This part carries torque from a servo to the hub of a robot's arm, and nothing else. The hub has its own bearings, so small errors of alignment must not load the servo.

Take the root of the servo's spline as zero, outward positive. The spline has 25 teeth, is 5.9 mm across and 3.6 mm long, and is tapped M3 in its end. The hub ends in a cup, 27.8 mm inside and 34.4 mm outside, whose rim lies at 6.2. Two opposite slots in the rim are 9.3 mm wide and 6.5 mm deep. Stay within the cup's outside diameter. A 2 mm lead for the hand runs into the cup 9 mm from the axis, a quarter turn from the slots, and turns with the hub; leave it room.

Peak torque is 1.8 N m in both directions, in dry indoor air. We build 4,000 a year.

A straight bar across the cup carries the torque: 34 mm long, 9 mm wide and 6 mm high. It has 0.15 mm of play on each side in the slots, so it can slide along its length and tilt a little. The price is about half a degree of lost motion each way.

At a radius of some 15.5 mm, 1.8 N m puts 58 N on each end, or about 5 MPa. Moulded acetal takes that and slides dry on the hub.

Across its length the bar is not free under load. If the two axes are offset that way, one end touches first and takes all the torque: up to 116 N, or about 10 MPa. Acetal takes that too, but the same 116 N pushes the servo's shaft sideways, so the part as drawn does not keep errors of alignment off the servo. Before it is made, the assembly must change. Four 2.9 mm screws, reached from the servo's side, hold the housing of the hub's bearings: open their holes in the plate from 3.2 to 3.6 mm, and leave the screws loose at first. Turn the arm lightly to and fro against the held servo, at two angles a quarter turn apart; the bar pushes the housing over until both ends bear. Only then tighten the screws. The play in the bearings takes up what little is left.

A 10 mm boss holds the moulded spline seat, which has a lead-in. The screw's head sinks into a 6.1 mm bore and clamps a floor 1.4 mm thick. Two pockets 4 mm deep core out the bar and leave walls of about 2 mm, so it cools evenly and stays straight.

The part in CadQuery (millimetres):

```python
"""Drive dog. It stands on the servo's spline and turns the hub, whose bearings take all other loads."""

import math
import cadquery as cq

SERVO_HORN = 11.8
SERVO_TOP = 15.4
SHOULDER_PLATE = -62
CUP_RIM = -44
DOG = (34, 9, 6)


def tan(degrees):
    return math.tan(math.radians(degrees))


def polar(radius, degrees):
    return radius * math.cos(math.radians(degrees)), radius * math.sin(math.radians(degrees))


def spline_outline():
    """A servo's 25-tooth spline of 5.9."""
    return cq.Workplane("XY").polyline([polar(2.65 if k % 2 else 2.95, 7.2 * k) for k in range(50)]).close()


def turned(*corners):
    """A solid turned about Z from corners (radius, z)."""
    return cq.Workplane("XZ").polyline(corners).close().revolve(360, (0, 0), (0, 1))


DOG_Z = CUP_RIM - SHOULDER_PLATE - SERVO_HORN
TOP = DOG_Z + DOG[2]

bar = cq.Sketch().rect(*DOG[:2]).vertices().fillet(1)
pockets = (
    cq.Sketch()
    .rarray(DOG[0] / 2 + 3, 1, 2, 1)
    .rect(DOG[0] / 2 - 7, DOG[1] - 4)
    .reset()
    .vertices()
    .fillet(1)
)

part = cq.Workplane("XY", origin=(0, 0, DOG_Z)).placeSketch(bar).extrude(DOG[2], taper=0.6)
part = part.union(turned((0, 0), (4.9, 0), (5, DOG_Z), (4.9, TOP), (0, TOP)))

# cored out
part = part.cut(cq.Workplane("XY", origin=(0, 0, TOP)).placeSketch(pockets).extrude(2 - DOG[2], taper=1))

# the spline's seat, then its lead-in, the screw's hole and the drafted bore for its head
part = part.cut(spline_outline().extrude(SERVO_TOP - SERVO_HORN))
part = part.cut(
    turned(
        (0, 0),
        (6.5 / 2, 0),
        (5.1 / 2, 0.7),
        (3.2 / 2, 0.7),
        (3.2 / 2, 5),
        (6.1 / 2, 5),
        (6.1 / 2 + (TOP - 5) * tan(0.6), TOP),
        (0, TOP),
    )
)

result = part
```
